Background: the driving sprocket of a rubber track turns on a shaft between two frame plates. This fixed housing holds the shaft's bearings and ties the plates together.

Datum: the middle plane between the plates.

- Plates: aluminium, 5 thick, inner faces at ±20, each with a bored hole of 56.
- Bearings: two sealed 6005 (25 × 47 × 12), between 11 and 23 on each side. They locate the shaft, whose 30 mm body fills the 22 between their inner races. They must not be pinched endwise.
- Spacer rings of 31 diameter turn against the outer side of each inner race.
- Load: up to about 4 kN radially at the outer bearing at peak torque. It comes and goes with the torque, and points much the same way in both driving directions: the chain that drives the shaft always pulls it toward the chain's other wheel.
- Mud and water outside.
- Quantity: 300 a year.

The load comes and goes with every start and stop, so any play between housing and plate would hammer itself wider. The ends are therefore turned to 56.06 and pressed into the 56 holes. 4 kN on the 4.2 mm of full seat in one plate is 17 MPa, which aluminium 6061-T6 bears easily.

Between the plates the body is 64 across and 40 long. Its shoulders set the plates' distance. The whole piece is 50 long, flush with the plates' outer faces.

It is turned and bored from each end. The bearing seats are 46.98, a light press on the 47 race, and deep enough for the bearings to lie 2 inside the ends. Each leaves 0.05 of room behind its bearing, so the shaft's shoulders set the position and the pair is never squeezed. A clear bore of 42 between the seats leaves a step 2.5 high behind each outer race.

The model, in build123d:

```python
"""Sprocket hub."""

from build123d import *

SMALL_BEARING, BIG_BEARING = (12, 28, 8), (25, 47, 12)  # 6001-2RS and 6005-2RS with C3 clearance
SEAT_TIGHT, SEAT_FLOAT = 0.01, 0.05  # N7, on the radius; a seat is a little deep, so that a pair of bearings is never pinched
HUB_BORE = 24
GAP, PLATE = 40, 5
FRAME_HALF = GAP / 2 + PLATE
SPROCKET_HUB_D = 56
SPROCKET_SEAT = SPROCKET_HUB_D / 2 + 0.03


def both_ends(half):
    """A profile from its half above z = 0."""
    return half + [(r, -z) for r, z in half[::-1]]


def bearing_bores(half, bearing=SMALL_BEARING, bore=HUB_BORE, sunk=0):
    """The inside of a hub from its middle to one end: clear bore, shoulder, seat and lead-in."""
    seat, floor = bearing[1] / 2 - SEAT_TIGHT, half - sunk - bearing[2] - SEAT_FLOAT
    return [(bore / 2, floor), (seat, floor), (seat, half - 0.5), (seat + 0.5, half)]


SPROCKET_HUB = both_ends(bearing_bores(FRAME_HALF, BIG_BEARING, 42, 2) + [(SPROCKET_HUB_D / 2 - 0.3, FRAME_HALF), (SPROCKET_SEAT, FRAME_HALF - 0.8), (SPROCKET_SEAT, GAP / 2),
                                                                          (31.5, GAP / 2), (32, GAP / 2 - 0.5)])
profile = SPROCKET_HUB

with BuildPart(mode=Mode.PRIVATE) as p:
    with BuildSketch(Plane.XZ):
        Polygon(*profile, align=None)
    revolve(axis=Axis.Z)

result = p.part
```
